- Head of a toy claw hammer; 20,000 a year.
- Datum: the handle's axis at the top of the rack from which the hammer hangs; x to the right.
- The handle is a 13.9 mm dowel. It hangs through a 15 mm hole in a rack 30 mm deep, and its top 18 mm are fixed in the head.
- The head's underside rests on the rack.
- To the left, another tool begins at x = -44.5. To the right, a wrench's round head, 9 mm thick and on the rack's centre line, begins at x = 45.
- It taps wooden nails with 28 mm heads, and must also draw them by the 12.5 mm shank.
- Before tapping, 9.5 mm of shank shows between the nail's head and the worktop. Tapped home, none does, and 20 mm sticks out below the worktop.
- 20 N sideways at the handle's end, 116 mm below.
- For hands from three years.

One end strikes and the other pulls, so I rout a claw-hammer outline from planed beech, 26 mm thick, with the grain along the head. The face is 26 x 27 mm, near the size of the nail's head.

The socket is 14 mm wide and 18 mm deep, with 6 mm of wood in front and behind and 9 above. Towards the claw, the arch leaves about 4 mm at the mouth. The 20 N push bends the handle, not the head.

The claw's slit opens from a 3.2 mm round end to 16.5 mm at the rounded tips, so the 12.5 mm shank goes in 6 mm to its centre. A nail tapped right home shows no shank, and the claw cannot draw it until it is pushed up 9.5 mm from below. The same slit solves the crowded rack: the claw reaches x = 51.7 and straddles the wrench's edge with almost 2 mm on each side.

The claw's tips come down level with the underside, so the head sits straight on the rack. Their grain is short where they curve down; rounding them by 1.2 mm helps against chipping but does not cure it. Tumbled and varnished.

The model, in OpenSCAD:

```openscad
// Hammer head.

$fn = 96;

EASE = 1;  // radii of the edges that a hand meets: around the two flat faces,
ROUND = 2;  // and at the outline's corners
NOSE = 1.2;  // radius at the claw's tips
HAMMER_T = 26;
HAMMER_H = 27;
HAMMER_FACE = -28.5;
CLAW_X = 52.5;
CLAW_TIP = 4;
CLAW_ROOT_X = 29;
CLAW_GAP = 17;  // the claw straddles a nail under its head
CLAW_ROOT_R = 1.6;  // the slit ends in the cutter's radius
CROWN = [23, HAMMER_H];
CROWN_R = 25;
CLAW_BACK = [40.5, 16];
ARCH_FOOT = [11, 0];
ARCH_TOP = [30, 11];
HAFT_D = 14;
HAFT_IN = 18;

EASE_STEPS = 8;  // facets across an eased edge
eps = 0.01;

// Centre of the circle through three points
function centre(a, b, c) =
    let (u = b - a, v = c - a)
    a + [v.y * (u * u) - u.y * (v * v), u.x * (v * v) - v.x * (u * u)] / (2 * cross(u, v));

// Half the chord of a circle of radius r, at height h from its centre
function half_chord(r, h) = sqrt(r * r - h * h);

function heading(from, to) = atan2(to.y - from.y, to.x - from.x);

// Points of an arc whose outward normal turns from a0 to a1; r < 0 makes it hollow.
// trim = 1 leaves out both end points, where the neighbours already have them.
function arc(c, r, a0, a1, trim = 0) =
    let (n = ceil(abs(a1 - a0) / 360 * $fn * (abs(r) > 10 ? 2 : 1)))
    [for (i = [trim : n - trim])
        let (a = a0 + (a1 - a0) * i / n)
        c + r * [cos(a), sin(a)]];

// The claw's back and the arch under it
back_c = centre(CROWN, CLAW_BACK, [CLAW_X, 0]);
back_r = norm(CROWN - back_c);
arch_c = centre([CLAW_X - CLAW_TIP, 0], ARCH_TOP, ARCH_FOOT);
arch_r = norm(ARCH_FOOT - arch_c);

// Centres of the roundings that touch them
foot_c = [arch_c.x - half_chord(arch_r + ROUND, ROUND - arch_c.y), ROUND];
tip_c = [arch_c.x + half_chord(arch_r + NOSE, NOSE - arch_c.y), NOSE];
nose_c = [back_c.x + half_chord(back_r - NOSE, NOSE - back_c.y), NOSE];
crown_y = HAMMER_H - CROWN_R;
crown_c = [back_c.x + half_chord(back_r - CROWN_R, crown_y - back_c.y), crown_y];

// Directions in which the arcs meet
foot_a = heading(foot_c, arch_c);
tip_a = heading(tip_c, arch_c);
nose_a = heading(back_c, nose_c);
crown_a = heading(back_c, crown_c);

// The head's side view, drawn in by inset all around
function outline(inset) = concat(
    arc([HAMMER_FACE + ROUND, ROUND], ROUND - inset, 180, 270),
    arc(foot_c, ROUND - inset, -90, foot_a),
    arc(arch_c, -arch_r - inset, foot_a, tip_a, trim = 1),
    arc(tip_c, NOSE - inset, tip_a, -90),
    arc(nose_c, NOSE - inset, -90, nose_a),
    arc(back_c, back_r - inset, nose_a, crown_a, trim = 1),
    arc(crown_c, CROWN_R - inset, crown_a, 90),
    arc([HAMMER_FACE + ROUND, HAMMER_H - ROUND], ROUND - inset, 90, 180)
);

// The outline in thickness, with the edges of both flat faces eased
module head() {
    levels = [
        for (side = [-1, 1], i = [0 : EASE_STEPS])
            let (a = 90 * i / EASE_STEPS - (side < 0 ? 90 : 0))
            [EASE * (1 - cos(a)), side * (HAMMER_T / 2 - EASE) + EASE * sin(a)]
    ];
    n = len(outline(0));
    top = len(levels) - 1;

    polyhedron(
        points = [for (l = levels, p = outline(l[0])) [p.x, p.y, l[1]]],
        faces = concat(
            [[for (i = [0 : n - 1]) i]],
            [[for (i = [0 : n - 1]) top * n + n - 1 - i]],
            [for (k = [0 : top - 1], i = [0 : n - 1])
                let (j = (i + 1) % n)
                [k * n + i, (k + 1) * n + i, (k + 1) * n + j]],
            [for (k = [0 : top - 1], i = [0 : n - 1])
                let (j = (i + 1) % n)
                [k * n + i, (k + 1) * n + j, k * n + j]]
        ),
        convexity = 6
    );
}

module slit() {
    translate([0, -eps, 0])
        rotate([-90, 0, 0])
            linear_extrude(HAMMER_H + 2 * eps) {
                translate([CLAW_ROOT_X, 0])
                    circle(r = CLAW_ROOT_R);
                polygon([
                    [CLAW_ROOT_X, -CLAW_ROOT_R],
                    [CLAW_X, -CLAW_GAP / 2],
                    [CLAW_X, CLAW_GAP / 2],
                    [CLAW_ROOT_X, CLAW_ROOT_R]
                ]);
            }
}

module haft_hole() {
    translate([0, -eps, 0])
        rotate([-90, 0, 0])
            cylinder(d = HAFT_D, h = HAFT_IN + eps);
}

difference() {
    head();
    slit();
    haft_hole();
}
```
